All the main power parts of a drone, at 44.4 V and up to 114 A, should be wired together on the bench and then lowered in through a round hatch 288 mm wide. From the hull's axis outward, the deck with the packs ends at 98 mm in a notch 120 mm wide, beside which it runs on to radius 138, a support ring spans radius 128 to 142 with M3 nuts at radius 133 and at −24, 0 and 24 degrees, and the hull's wall is at radius 207. To be carried are two pack sockets with bodies 16 × 34 mm and screws 42 mm apart, reachable from above; a fuse 18 × 54 mm; and a switch 32 × 60 mm; the last two have M3 threads 46 mm apart. 200 are built each year.

Bare terminals sit close together here, so the carrier itself must insulate. I cut it from 3 mm phenolic laminate sheet, a flat outline with no tooling.

The panel runs from 99 to 188 mm off the axis, just clear of the deck. It is 118 mm wide where the two sockets stand side by side, and narrows to 68 mm further out. It goes through the hatch in one piece with everything mounted. Three screws hold it to the ring, and the outer end overhangs by 46 mm.

The sockets sit at 110 mm, inside the hatch's opening, where a hand can reach them. Their windows have 0.2 mm of play all round. Only 2.8 mm of laminate remains at the inner edge, and each socket's flange is screwed down across it. The fuse lies on top at 147 mm and the switch hangs underneath at 170 mm, so they overlap without touching. Two 7 mm holes let the fuse's heavy leads through.

The model, in CadQuery:

```python
"""Power panel. Carries the pack sockets, fuse and main switch, and is wired on the bench. x runs outward from the hull's axis; the underside, at z = 0, lies on the ring."""

import math
import cadquery as cq

M3_CLEAR = 3.4
DECK_SCREW_R = 133
POWER_SCREW_CLOCK = [-24, 0, 24]
POWER_T, POWER_OUTLINE = 3, [(99, 59), (128, 59), (150, 34), (188, 34)]  # half of the panel for pack sockets, fuse and main switch
INLET_AT = (110, 27)
INLET_SIZE = (16, 34)
INLET_PITCH = 42
FUSE_X = 147
FUSE_PITCH = 30
SWITCH_X = 170
UNIT_PITCH = 46


def sin(angle):
    return math.sin(math.radians(angle))


def cos(angle):
    return math.cos(math.radians(angle))


def polar(radius, angle):
    return radius * cos(angle), radius * sin(angle)


POWER_SCREW_PLACES = [polar(DECK_SCREW_R, a) for a in POWER_SCREW_CLOCK]
INLETS = [(INLET_AT[0], s * INLET_AT[1]) for s in (1, -1)]
INLET_SCREWS = [(x, y + s * INLET_PITCH / 2) for x, y in INLETS for s in (-1, 1)]
FUSE_SCREWS, SWITCH_SCREWS = ([(x, s * UNIT_PITCH / 2) for s in (-1, 1)] for x in (FUSE_X, SWITCH_X))

inlets = (
    cq.Workplane("XY")
    .pushPoints(INLETS)
    .rect(INLET_SIZE[0] + 0.4, INLET_SIZE[1] + 0.4)
    .extrude(POWER_T)
    .edges("|Z")
    .fillet(1.5)
)

panel = (
    cq.Workplane("XY")
    .polyline([(x, -y) for x, y in POWER_OUTLINE] + POWER_OUTLINE[::-1])
    .close()
    .extrude(POWER_T)
    .edges("|Z")
    .fillet(3)
    .cut(inlets)
    .faces(">Z")
    .workplane(origin=(0, 0, 0))
    .pushPoints([(FUSE_X, FUSE_PITCH / 2), (FUSE_X, -FUSE_PITCH / 2)])
    .hole(7)  # 8 AWG
    .pushPoints(POWER_SCREW_PLACES + INLET_SCREWS + FUSE_SCREWS + SWITCH_SCREWS)
    .hole(M3_CLEAR)
)

result = panel
```
